People working on a robot may touch its motor, whose sides get hot enough to burn. A warning must be seen from above and from both sides.

- Place: the flat middle of three sides of the motor's stator. Each flat is about 118 mm across and 74 mm along the shaft, painted, and made of the edges of thin steel sheets.
- It has to stay on through heat, splash and wiping, and must not stand out where hands or cables could catch it.
- The shape should read as a warning before any symbol can be made out.
- No mechanical load.
- Three go on each motor, 18,000 a year.

An equilateral triangle is the known outline of a warning sign, so the shape speaks from a distance. Its sides are 28 mm before rounding, small against the 118 x 74 mm flat, so it can be stuck on by hand without a jig.

The material is self-adhesive PET film, yellow against the motor's paint. It takes heat and wiping better than paper. At 0.2 mm it follows the slightly uneven sheet edges and gives nothing to catch on. The corners are rounded to 1.5 mm, because a sharp tip is where a label begins to peel.

A steel-rule die cuts the outline from sheet or roll; the tool is cheap and there is nothing to form. One size serves all three sides. As cut, the film is blank, so the heat symbol still has to be printed.

CAD program (build123d, mm):

```python
"""Warning label."""

from math import cos, radians, sin
from build123d import *

FILM_T = 0.2
FILM_R = 1.5
WARNING_SIDE = 28


def polar(r, angle):
    return r * cos(radians(angle)), r * sin(radians(angle))


WARNING_CORNERS = [(*polar(WARNING_SIDE / 2 / cos(radians(30)), 120 * k), FILM_R) for k in range(3)]


def rounded(corners):
    """A face through corners (x, y, radius)."""
    with BuildSketch(mode=Mode.PRIVATE) as face:
        Polygon(*[c[:2] for c in corners], align=None)
        for x, y, r in corners:
            if r:
                fillet(face.vertices().sort_by_distance((x, y, 0))[0], r)
    return face.sketch


with BuildPart() as label:
    with BuildSketch():
        add(rounded(WARNING_CORNERS))
    extrude(amount=FILM_T)

result = label.part
```
